When a robot's sliding beam is serviced, its end stops may be off. This part then keeps the guide blocks from running off the rail and losing their balls.

- One at each end of two profile rails, screwed under a steel beam with an 8 mm wall.
- Rail: 23 mm wide, 22 mm high, waist 16.6 mm. The blocks grip the waist.
- The rail lies in a seat 2 mm deep, against a raised land along one side; the seat runs on past the rail's end.
- The block's mounting plate passes 40 mm from the seat.
- Someone may push the beam by hand: allow 500 N on one keeper.
- It must come off quickly, to slide the beam in or out.
- Indoors, no washing. 480 a year.

The simplest stop is a piece of bar with the rail's outline but no waist. A block's inner ridges run in the waist, so they meet solid steel 3.2 mm wide on each side just past the rail's end.

I saw it 24 mm long from 25 mm square S235 bar and mill it to 23 wide and 22 high, since no bar is stocked in that section. One 6.6 mm hole goes through for a single M6 screw. One is enough, because the 23 mm width puts the keeper's side against the seat's raised land, and it can't turn. A single screw also makes it quick to take off.

A push of 500 N in shear is 28 MPa on the M6 thread's core. It lands at the waist, about 14 mm off the seat, so it also tips the keeper about its far edge, 12 mm from the screw: 500 x 14 / 12 = 583 N of pull, or 33 MPa. Both together are little for a steel screw. With the screw's 6 mm head the keeper stands 28 mm off the seat, clear of the plate that passes at 40.

Blackening is enough protection indoors.

The model, in OpenSCAD:

```openscad
// Rail keeper.

$fn = 96;

clear_6 = 6.6;
keeper = [24, 23, 22];
eps = 0.01;

module drill(places, d, depth) {
    for (p = places)
        translate([p[0], p[1], p[2] - depth - eps])
            cylinder(d = d, h = depth + 2 * eps);
}

module rail_keeper() {
    difference() {
        translate([-keeper[0] / 2, -keeper[1] / 2, 0])
            cube(keeper);
        drill([[0, 0, keeper[2]]], clear_6, keeper[2]);
    }
}

rail_keeper();
```
